If a ball-screw slide overruns its retracted end, this piece has to stop it softly, before metal meets metal.

- Seat: a round recess Ø28, 3 mm deep, with a groove Ø29.6 × 1.5 mm at its floor. The piece must stay in without screws or glue.
- Through its middle turns a Ø18 sleeve, then the Ø16 screw.
- The slide's flat flange must first touch 15 mm from the recess floor. Its screw heads lie outside a Ø29.5 circle and land on the housing 7 mm later.
- Load: 4.05 kN steady, or a 250 mm/s impact with 50 kg on the slide.
- Greasy, enclosed, rarely hit.
- 500 a year.

A steel spring for 4 kN would hardly fit between an 18 mm sleeve and a 29.5 mm ring of screw heads. A solid polyurethane ring does, and it damps as well. At 500 a year I turn it from TPU tube of about 90 Shore A and pay for no mould.

The bore is Ø19, 0.5 mm clear of the sleeve. The outside is Ø28, which fits the recess and, until it is squeezed, passes inside the screw heads. The length is 15 mm, so the flange meets it at the right place.

That gives 332 mm² of section, and 4,050 N makes 12 MPa. I estimate that it then gives about 5 mm of the 7 mm there is. TPU keeps its volume, so at 10 mm long the ring averages 498 mm² of section. Between the Ø16 screw and the Ø29.5 circle there are only 482 mm², so under full load it will press on the screw heads and bulge out between them. The impact, how far the ring bulges toward screw and heads, and whether the heads nip it or the turning screw wears it, have to be tested.

A bead Ø29.2 × 1.3 mm at the foot snaps into the groove and holds it.

The model, in CadQuery:

```python
"""Rear buffer."""

import cadquery as cq

REAR_BUFFER = (19, 28, 15)
BEAD = (1.2, 1.3)


def buffer(bore, d, length):
    return (
        cq.Workplane("XY")
        .circle(d / 2)
        .extrude(length)
        .union(cq.Workplane("XY").circle((d + BEAD[0]) / 2).extrude(BEAD[1]))
        .cut(cq.Workplane("XY").circle(bore / 2).extrude(length))
    )


result = buffer(*REAR_BUFFER)
```
